People must see from a distance what a driverless vehicle is about to do. Behind its front panel lies a two-colour LED tape, and we need the window in front of it, for the left side.

The panel has a recess 5 mm deep, with a floor that follows an arc of about 382 round the vehicle's centre and leans in by 2 degrees as it rises. A slot goes through this floor: 112 to 228 mm left of the centreline, 199 to 205 above the floor. The panel is 3 thick and the tape lies against its back. The recess ends at a height of 214 and about 247 from the centreline. When off, the tape should hardly show. The window must not stand out of the recess, where racks and hands would catch it. Indoor use, wiped with cleaner; 1,500 a year.

A smoked polycarbonate lens hides the tape when it is dark and survives knocks. Moulding gives the curve for nothing.

The lens lies on the recess floor and follows its arc. It is 2.5 thick, half the recess, so its face stays 2.5 below the panel's skin. It is about 13.3 high at its inner end, 14.6 at its outer end, and about 150 long along its arc, which overlaps the slot by at least 3 mm all round. That border takes the glue. The inner end is cut at a slant and the corners are rounded.

On the back a rib reaches 1.5 into the slot, toward the LEDs. It is 1.5 thick at its root, six tenths of the lens, so that it leaves no sink mark on the face.

The edges taper slightly so that the lens leaves the mould, and it is fed at its outer end, away from the middle of the lit length. The rib's sides and ends taper too, by at least 1 degree toward the LEDs: straight ones would drag along the steel as the mould opens. This thins its tip by less than 0.1.

The model, in FreeCAD:

```python
"""Left light strip."""

import math
import FreeCAD as App
import Part
from FreeCAD import Vector

body_r = 392  # plan at the waist: the ends are arcs about the centre
lean = 2  # the sides lean in by this angle
waist_z = 66
recess_depth = 5
strip_shape = [(100, 195), (235, 195), (238, 209), (106, 209)]
strip_slot = [(112, 199), (228, 199), (228, 205), (112, 205)]


def slope(angle):
    return math.tan(math.radians(angle))


def inset_at(z):
    return (z - waist_z) * slope(lean)


def hull(low, high, depth=0):
    """The body's round end between two heights, the given depth below its skin."""
    r_low, r_high = [body_r - inset_at(z) - depth for z in (low, high)]
    return Part.makeCone(r_low, r_high, high - low, Vector(0, 0, low))


def figure(points, radius, grow, x):
    """A figure across X from its (y, z) corners, anticlockwise, grown all round; the corners get the radius."""
    corners = [Vector(x, y, z) for y, z in points]
    rounding = radius + grow if radius else 0
    starts, middles, ends = [], [], []
    for before, here, after in zip([corners[-1]] + corners, corners, corners[1:] + [corners[0]]):
        a, b = (here - before).normalize(), (after - here).normalize()
        out_a, out_b = Vector(0, a.z, -a.y), Vector(0, b.z, -b.y)
        out = out_a + out_b
        centre = here + out * ((grow - rounding) / (1 + a.dot(b)))
        starts.append(centre + out_a * rounding)
        ends.append(centre + out_b * rounding)
        middles.append(centre + out.normalize() * rounding)
    if not radius:
        return Part.makePolygon(starts + [starts[0]])
    edges = []
    for i in range(len(corners)):
        edges.append(Part.Arc(starts[i], middles[i], ends[i]).toShape())
        edges.append(Part.LineSegment(ends[i], starts[(i + 1) % len(corners)]).toShape())
    return Part.Wire(edges)


def prism(points, start, end, radius=0, grow=0, taper=0):
    """That figure drawn along X; with a taper it widens toward the end."""
    wires = [figure(points, radius, grow, start),
             figure(points, radius, grow + abs(end - start) * slope(taper), end)]
    return Part.makeLoft(wires, True, True)


rib_z = 202  # the slot's middle
rib_root = body_r - inset_at(rib_z) - recess_depth  # radius of the lens's back at that height

lens = prism(strip_shape, 400, 280, 2.2, -0.7, 0.6)
lens = lens.common(hull(190, 215, recess_depth - 2.5))
lens = lens.cut(hull(189, 216, recess_depth))

# the rib; 1.25 degrees along the radius leave its sides at least 1 along X, where the mould opens
profile = [Vector(rib_root + out, 0, rib_z + way * (0.75 + out * slope(1.25)))
           for out, way in ((-4, -1), (4, -1), (4, 1), (-4, 1))]
rib = Part.Face(Part.makePolygon(profile + [profile[0]])).revolve(Vector(0, 0, 0), Vector(0, 0, 1), 360)
rib = rib.common(prism(strip_slot, 300, 400, 0, -2.25, 1))  # cuts its ends
rib = rib.common(hull(191, 214, recess_depth - 1))
rib = rib.cut(hull(189, 216, recess_depth + 1.5))

result = lens.fuse(rib).removeSplitter()
Part.show(result)
```
